Guests see and touch this piece most: the surface of a serving robot's tray, three to a robot and 4,500 a year. An aluminium plate beneath it, 408 x 380 mm with 45 mm corners and 2.5 mm thick, gives the strength. Screws come up through the plate 134 mm to each side, 157 mm ahead of its centre and 28 mm behind it.

A loose rubber mat, 2.8 mm high over its ribs, lies on top under hot and cold dishes weighing up to 10 kg. Spills must stay on the tray, yet be easy to wipe off. Ahead, a column cover stands 195 mm from the centre; at the sides and rear the tray should stay within 242 and 213 mm so as not to overhang the base.

The aluminium plate bears the load, so the plastic only has to be a clean, closed skin over it. I mould it in PC-ABS, which stays stiff under warm dishes better than plain ABS.

It measures 414 x 386 mm, just enough for a 2.5 mm wall to wrap the plate's edge and hide it. The plate sits flush in the underside. Above it, six ribs 8.5 mm high hold up the 2.5 mm floor; at 1.3 mm on the crest they are thin enough not to print through.

The rim stands 7.5 mm above the floor to hold a spill. At the four corners it dips by 4 mm, so that a cloth can sweep liquid out; what is left still stands 0.7 mm above the mat's ribs.

Four bosses, 11 mm across, take M5 inserts from below, so no screw shows on top. All walls have draft except those of the four insert holes, which are straight over their 9 mm, and the tray pulls straight up without slides.

The part in build123d (millimetres):

```python
"""Tray. Its front faces -y, the centre of tray and plate lies at y = 52, and z = 0 is the underside of both."""

import math
from build123d import *

SIDES = (-1, 1)


def pairs(*spots):
    """Each (x, ...) with its mirror image across the middle of the robot."""
    return [(side * x, *rest) for x, *rest in spots for side in SIDES]


def tan(angle):
    return math.tan(math.radians(angle))


TRAY_W, TRAY_FRONT, TRAY_REAR, TRAY_R, TRAY_H = 414, -141, 245, 48, 21
TRAY_WALL, TRAY_FLOOR, TRAY_NOTCH, TRAY_PLATE_T = 2.5, 13.5, 4, 2.5
TRAY_L, TRAY_Y = TRAY_REAR - TRAY_FRONT, (TRAY_REAR + TRAY_FRONT) / 2
TRAY_SCREWS = pairs((134, -105), (134, 80))


def oblong(w, h, r, plane=Plane.XY):
    """A rounded rectangle about the plane's origin; r = None gives round ends."""
    with BuildSketch(plane) as shape:
        if r:
            RectangleRounded(w, h, r)
        else:
            SlotOverall(max(w, h), min(w, h), rotation=90 * (h > w))
    return shape.sketch.face().outer_wire()


def ruled(*outlines):
    return Solid.make_loft(outlines, ruled=True)


def peg(at, way, length, d, draft=0):
    """A round from at along way, d across at its start and narrowing by draft."""
    plane = Plane(at, z_dir=way)
    return Solid.make_cone(d / 2, d / 2 - length * tan(draft), length, plane) if draft else Solid.make_cylinder(d / 2, length, plane)


def rib(a, b, way, high, thick):
    """A drafted rib whose crest runs from a to b; its root lies high along way."""
    a, b, way = Vector(a), Vector(b), Vector(way)
    crest = Plane((a + b) / 2, x_dir=b - a, z_dir=way)
    grow = 2 * high * tan(0.7)
    return ruled(Wire.make_rect((b - a).length, thick, crest), Wire.make_rect((b - a).length + grow, thick + grow, crest.offset(high)))


def tray_outline(inset=0, z=0):
    return oblong(TRAY_W - 2 * inset, TRAY_L - 2 * inset, TRAY_R - inset, Plane((0, TRAY_Y, z)))


under = TRAY_FLOOR - TRAY_WALL
with BuildPart() as tray:
    add(ruled(tray_outline(0, 0), tray_outline(0.4, TRAY_H)))
    add(ruled(tray_outline(TRAY_WALL + 0.4, TRAY_FLOOR), tray_outline(TRAY_WALL, TRAY_H)), mode=Mode.SUBTRACT)
    add(ruled(tray_outline(TRAY_WALL - 0.2, 0), tray_outline(TRAY_WALL + 0.2, under)), mode=Mode.SUBTRACT)
    # The rim is lower at the four corners, so that spills can be wiped out.
    for x, y0, y1 in pairs((TRAY_W / 2 - 15, TRAY_REAR - TRAY_R, TRAY_REAR + 5), (TRAY_W / 2 - 15, TRAY_FRONT - 5, TRAY_FRONT + TRAY_R)):
        add(rib((x, y0, TRAY_H - TRAY_NOTCH), (x, y1, TRAY_H - TRAY_NOTCH), (0, 0, 1), 6, 72), mode=Mode.SUBTRACT)
    # Ribs and insert bosses stand on the aluminium plate
    add([rib((x, TRAY_FRONT + 14, TRAY_PLATE_T), (x, TRAY_REAR - 14, TRAY_PLATE_T), (0, 0, 1), under - TRAY_PLATE_T, 1.3) for x in range(-160, 161, 64)])
    add([peg((x, y, TRAY_PLATE_T), (0, 0, 1), under - TRAY_PLATE_T, 11, -1) for x, y in TRAY_SCREWS])
    add([peg((x, y, TRAY_PLATE_T), (0, 0, 1), 9, 6) for x, y in TRAY_SCREWS], mode=Mode.SUBTRACT)

result = tray.part
```
